Design the side plate that carries one end of a hoist's drum shaft under a carriage. Each hoist has two, left and right; 240 a year, and one part for both sides is welcome.

Datum is the shaft axis.
- Above: a 12 mm carriage plate, underside at +97 mm. M8 countersunk screws come down at ±70 mm, and 6 mm dowels stand out 8 mm at ±45 mm, all in one line.
- Shaft: ball bearing 20 × 42 × 12 mm, fitted from the drum side. The shaft runs on outward through a 27 mm spacer.
- Drum side: a stack of spring cans, Ø160 mm, held by M6 screws at ±88 mm on the level of the axis. They twist the plate with 20 N m.
- Outer side, on one plate only: a gear motor on four M6 screws in a 76 mm square, up to 130 N m.

At the drive's peak the rope pulls this bearing with 2.2 kN, 30° above level, in the plane of the plate.

Everything bolts to one flat plate, so I cut it by laser from 15 mm 6061-T6 and machine only what needs accuracy. The thickness follows from the bearing: a seat 12 mm deep, and 3 mm left as a shoulder with a 37 mm hole, which the 27 mm spacer clears. The seat is bored 0.012 mm under 42 for a light press.

The plate is 204 mm wide at the top, which takes screws at ±70 and spring ears at ±88 mm. Below the axis it narrows to 110 mm.

The rope's pull is mostly sideways: 2.2 × cos 30° = 1.9 kN. The two dowels take it at 1,900 / (2 × 28.3) = 34 MPa, so the screws needn't take shear. Their M8 threads run 21 mm deep, as they sit in aluminium. The dowel holes are 6.1 mm, a slip fit.

All holes are symmetrical about the vertical, so one part serves both sides. On one of them the gear motor's threads stay empty.

CAD program (OpenSCAD, mm):

```openscad
// Hoist cheek.

$fn = 96;

PITCH = 1.25;  // ISO metric coarse, M8
SNUG = 0.012;
DOWEL_HOLE = 6.1;
LEAD_IN = 0.5;
PLATE_Z = 2462;
DRUM_Z = 2365;
CHEEK_T = 15;
CHEEK_W = 204;
CHEEK_SCREW = 70;
CHEEK_DOWEL = 45;
SPRING_EAR = 88;
WORM_HOLES = [for (x = [-38, 38], y = [-38, 38]) [x, y]];

half = CHEEK_W / 2;
top = PLATE_Z - DRUM_Z;
eps = 0.01;

// A bore along +z, with its mouth at z = 0.
module hole(d, depth) {
    translate([0, 0, -eps])
        cylinder(d = d, h = depth + eps);
}

module through_hole(d) {
    hole(d, CHEEK_T + eps);
}

// Blind threads, with the core hole two pitches deeper.
module tapped(m, depth) {
    hole(m, depth);
    hole(round((m - PITCH + 0.01) * 10) / 10, depth + 2 * PITCH);
}

// The chamfer at the mouth of a seat.
module lead_in(d) {
    translate([0, 0, -eps])
        cylinder(r1 = d / 2 + LEAD_IN + eps, r2 = d / 2 - LEAD_IN, h = 2 * LEAD_IN + eps);
}

// Places its children in the top edge, pointing down into the cheek.
module in_top_edge(x) {
    for (s = [-1, 1])
        translate([s * x, top, CHEEK_T / 2])
            rotate([90, 0, 0])
                children();
}

// Corners rounded by 10 below and by 3 at the top edge.
module outline() {
    hull() {
        offset(r = 10) offset(delta = -10)
            polygon([[-half, top], [-half, -25], [-55, -60], [55, -60], [half, -25], [half, top]]);
        for (s = [-1, 1])
            translate([s * (half - 3), top - 3])
                circle(r = 3);
    }
}

difference() {
    linear_extrude(height = CHEEK_T)
        outline();

    hole(42 - SNUG, 12);  // bearing 6004
    through_hole(37);
    lead_in(42);

    in_top_edge(CHEEK_DOWEL)
        hole(DOWEL_HOLE, 10);

    for (p = concat(WORM_HOLES, [[-SPRING_EAR, 0], [SPRING_EAR, 0]]))
        translate(p)
            through_hole(6);

    in_top_edge(CHEEK_SCREW)
        tapped(8, 21);
}
```
